- Joins a pool cleaner's supply hose to its turbine, and turns endlessly so that the hose can't wind up.
- Datum: the lower end, z = 0, on the upright axis; mm.
- Hose nut: fits a 33 tube, two right-handed turns, pitch 4, 36 over the crests; the end of the tube is at z 78.5.
- The turbine's two-part collar closes round the lower end: neck bore 33.4; chamber 37.8 across, up to z 5.7; below it a 25° cone.
- The outer shell has a 37.3 to 37.4 hole at z 51.5 to 54.5.
- The chassis roof has a 36.8 hole at z 10.5 to 13; on assembly the tube goes up through it, upper end first.
- Flow 1.7 l/s at 0.5 bar.
- The user pushes down with about 100 N while screwing the nut on or off; the tube must then hold still.
- Pool water, sun. 100,000 a year.

It has to spin freely at work, yet resist the nut when the hose is fitted. A cone does both without a catch.

The foot widens from 33 to 37.4 mm at 25°. Water pressure lifts it off its seat at work. Pushed down with 100 N at a mean radius of 17.6 mm and a friction of 0.2, it grips with 0.2 × 100 × 17.6 / sin 25° = 830 N mm, or about 0.8 N m.

Acetal slides well when wet, so the foot needs no separate bearing. Plain acetal chalks and cracks in the sun, so it must be a UV-stabilised grade. A 36.4 mm ring at z 51.5 to 55 fills the shell's hole with about 0.5 mm to spare all round and steadies the upper end.

The bore opens from 27.2 mm at the foot to 28.8 mm at the top, which lets its core draw out upward. The mould splits along the axis, so the thread needs no unscrewing core. The thread stops about 4.5 mm below the top, leaving a plain lead for the nut.

The model, in build123d:

```python
"""Inlet spigot. Swivels without end in the turbine's collar, and its ring in the shell's well. The water's pressure lifts its foot off the
collar's cone; pushed down, the foot grips there with about 0.8 N m, so that the hose's nut can be screwed on and off."""

from math import radians, tan
from build123d import *

CUT = Mode.SUBTRACT
WELL_Z = 243
INLET_D = 33
INLET_TOP = 267
THREAD_PITCH, THREAD_TURNS, THREAD_DEPTH, THREAD_START = 4, 2, 1.5, 6
SWIVEL_Z = 188.5
SWIVEL_CONE = 25
SWIVEL_FOOT_H = 5.5
SWIVEL_FOOT_R = INLET_D / 2 + 2.2


def outline(points, radius=0):
    """A polygon; a third number rounds that corner, radius rounds the others."""
    area = sum(a[0] * b[1] - b[0] * a[1] for a, b in zip(points, [*points[1:], points[0]]))
    with BuildSketch() as sketch:
        Polygon(*(p[:2] for p in (points if area > 0 else points[::-1])), align=None)
        for x, y, *r in points:
            if r := r[0] if r else radius:
                fillet(sketch.vertices().sort_by_distance((x, y, 0))[0], r)
    return sketch.face()


def turned(profile, at=(0, 0)):
    """A profile of (radius, z) revolved about z."""
    return Pos(*at) * Solid.revolve(Plane.XZ * outline(profile), 360, Axis.Z)


SWIVEL_CONE_H = (SWIVEL_FOOT_R - INLET_D / 2) / tan(radians(SWIVEL_CONE))


def thread_turn():
    """One right-handed turn of the spigot's thread, from z = 0 upward."""
    r = INLET_D / 2
    section = outline([(r - 0.4, -1.55), (r + THREAD_DEPTH, -0.45), (r + THREAD_DEPTH, 0.45), (r - 0.4, 1.55)])
    return Solid.sweep(Plane.XZ * section, Edge.make_helix(THREAD_PITCH, THREAD_PITCH, r), is_frenet=True)


r, top, well = INLET_D / 2, INLET_TOP - SWIVEL_Z, WELL_Z - SWIVEL_Z
turn = Rot(0, 0, 90) * thread_turn()
with BuildPart() as spigot:
    add(turned([(0, 0), (r, 0), (SWIVEL_FOOT_R, SWIVEL_CONE_H), (SWIVEL_FOOT_R, SWIVEL_FOOT_H), (r, SWIVEL_FOOT_H + 0.15),
                (r, well - 3.6), (r + 1.7, well - 3), (r + 1.7, well + 0.5), (r, well + 1.8), (r, top - 1), (r - 0.6, top), (0, top)]))
    for k in range(THREAD_TURNS):
        add(Pos(0, 0, top - THREAD_START - (k + 1) * THREAD_PITCH) * turn)
    add(turned([(0, 0), (r - 2.9, 0), (r - 2.1, top), (0, top)]), mode=CUT)

result = spigot.part
```
